Where a 7 mm round lead leaves a small plastic cap on a servo motor, a seal must keep out splash water; pull on the lead is taken elsewhere. The cap drops over lead and seal from above: its pocket is 2.5 mm long and 9.6 mm wide at the gasket, each 0.2 mm less at the top for draft, with a roof 4.7 mm above the lead's axis and a soft gasket as its floor 4.5 mm below the axis. In front of the pocket is the cap's 1.5 mm outer wall, in which the lead's slot, 7.1 mm wide at its top and 7.3 mm at its foot, stays open down to the gasket. The 1.2 mm rib behind the pocket has the same slot. The seal is threaded onto the lead before its plug is fitted, and 20,000 are needed each year.

The seal has to close three paths: round the lead, round the pocket and through the open slot under the lead. A moulded NBR piece does all three.

- The plate is 2.8 mm thick, so the pocket squeezes it by 11 % at the gasket and 18 % at the roof. It is 9.7 mm wide and 9.3 mm high, 0.1 mm over the pocket each way, and 0.3 mm over its width at the roof.
- The upper corners have a 3 mm radius. They leave the rubber somewhere to go as the cap comes down, but not enough: the plate holds about 142 mm³ and the pocket has only 118 mm³ round the lead. The other 24 mm³ must bulge into the soft gasket and under the lead into the slot behind. Try this on the first mouldings; if the cap doesn't close, make the plate 8.8 mm wide, which takes off about 23 mm³.
- The bore is 7.3 mm at both faces and narrows to a 6.55 mm lip, 0.45 mm tighter than the lead. Only this short lip grips, so the grommet still slides along the jacket.
- A sill 7.1 mm wide runs forward under the lead and fills the slot to within 0.1 mm on each side, ending 0.2 mm inside the wall's outer face.

The mould parts at the edge of the lip, so the flash there needs checking.

The part in CadQuery (millimetres):

```python
"""Encoder grommet. +Z runs out along the lead's axis, +Y is up, and z = 0 is the middle of the plate."""

import cadquery as cq

GASKET_GAP = 0.8
FOAM_GAP = 1
GROMMET_W, GROMMET_T, GROMMET_LIP = 9.7, 2.8, 0.45  # the lip is so much tighter than its lead
GROMMET_SLOT = 2.5
LEAD_H = 5.5
LEAD_PLAY = 0.1
POCKET_H = 2 * LEAD_H - GASKET_GAP
OUTLET_WALL = 1.5
SIGNAL_LEAD_D = 7

lead_d = SIGNAL_LEAD_D
rim = FOAM_GAP
wall = OUTLET_WALL

mouth, lip, half, foot, top = lead_d / 2 + 0.15, (lead_d - GROMMET_LIP) / 2, GROMMET_T / 2, rim - LEAD_H, POCKET_H + 0.1 - LEAD_H
sill, end = (lead_d + LEAD_PLAY) / 2, GROMMET_SLOT / 2 + wall - 0.2

plate = (
    cq.Workplane("XY")
    .center(0, (foot + top) / 2)
    .rect(GROMMET_W, top - foot)
    .extrude(half, both=True)
    .edges("|Z").edges("<Y").fillet(0.5)
    .edges("|Z").edges(">Y").fillet(3)
)
step = (
    cq.Workplane("XY")
    .box(2 * sill, -0.7 * mouth - foot, end, centered=(True, False, False))
    .translate((0, foot, 0))
)
bore = (
    cq.Workplane("XZ")
    .polyline([(0, -half), (mouth, -half), (lip, -half / 2), (lip, half / 2), (mouth, half), (mouth, end), (0, end)])
    .close()
    .revolve(360, (0, 0, 0), (0, 1, 0))
)
grommet = plate.union(step).cut(bore)

result = grommet
```
